A copper arm in each pole of a 400 A breaker closes the circuit through a brazed-on contact piece, which is to be designed here.
- The arm's seat is a flat 7.94 mm wide and 12.6 mm long.
- It meets a fixed contact 10 mm wide and 12 mm long. With the arm closed, the seat is 2.5 mm from that contact's face.
- Springs press the pair together with 38 N. As the contacts wear, the arm can follow by 2.4 mm in all, measured at the contact's middle, 55 mm from the arm's pivot.
- Carries 400 A continuously and interrupts short circuits up to 36 kA at 415 V.
- Must not weld shut in normal switching; 5,000 operations, with no replacement in service.
- We have no supply of silver-tungsten.
- Three poles and 60,000 breakers make 180,000 pieces a year.

Without silver-tungsten, I take silver tin oxide. The silver carries the current, and the oxide grains make welds weak. Such a mixture cannot be cast evenly, so the piece is pressed from powder and sintered. That favours a plain block with flat faces.

It is 7.8 × 12 mm, which fills the arm's seat without overhanging it, and has 1 mm corners. The area is about 93 mm², so 400 A gives 4.3 A/mm². The fixed contact is 1.1 mm wider on each side, so a little side play in the arm costs no contact area.

The thickness is the 2.5 mm that the closed arm leaves. The arm can follow 2.4 mm of wear at the middle, but it turns, so the piece's outer end, 61 mm from the pivot, can follow 2.4 × 61/55 = 2.7 mm. If all the wear fell on this piece, the copper would be bare there before the contact pressure ran out. The fixed contact must take at least 0.4 mm of it at that end, so that the 2.3 mm of oxide mixture lasts.

Braze wets the oxide poorly, so the block's brazed face is 0.2 mm of fine silver, pressed on with the powder and counted in the 2.5 mm. A much thinner film would dissolve in the braze. Erosion at 36 kA is the main doubt and has to be tested.

The model, in build123d:

```python
"""Moving tip."""

from build123d import *

TIP_T = 2.5
TIP_HALF = 6
CUT = Mode.SUBTRACT


def outline(corners, holes=()):
    """A polygon, in which a third number rounds that corner, with holes (x, y, diameter)."""
    points = [c[:2] for c in corners]
    if sum(a[0] * b[1] - a[1] * b[0] for a, b in zip(points, points[1:] + points[:1])) < 0:
        points.reverse()
    with BuildSketch() as shape:
        Polygon(*points, align=None)
        for x, y, radius in (c for c in corners if len(c) == 3):
            fillet(shape.vertices().sort_by_distance((x, y, 0))[0], radius)
        for x, y, diameter in holes:
            with Locations((x, y)):
                Circle(diameter / 2, mode=CUT)
    return shape.sketch


def oblong(xs, ys, *radius):
    return [(xs[i], ys[j], *radius) for i, j in ((0, 0), (1, 0), (1, 1), (0, 1))]


def about(middle, half):
    return middle - half, middle + half


corners = oblong((-3.9, 3.9), about(0, TIP_HALF), 1)
holes = []
thickness = TIP_T

with BuildPart() as piece:
    extrude(outline(corners, holes), thickness)

result = piece.part
```
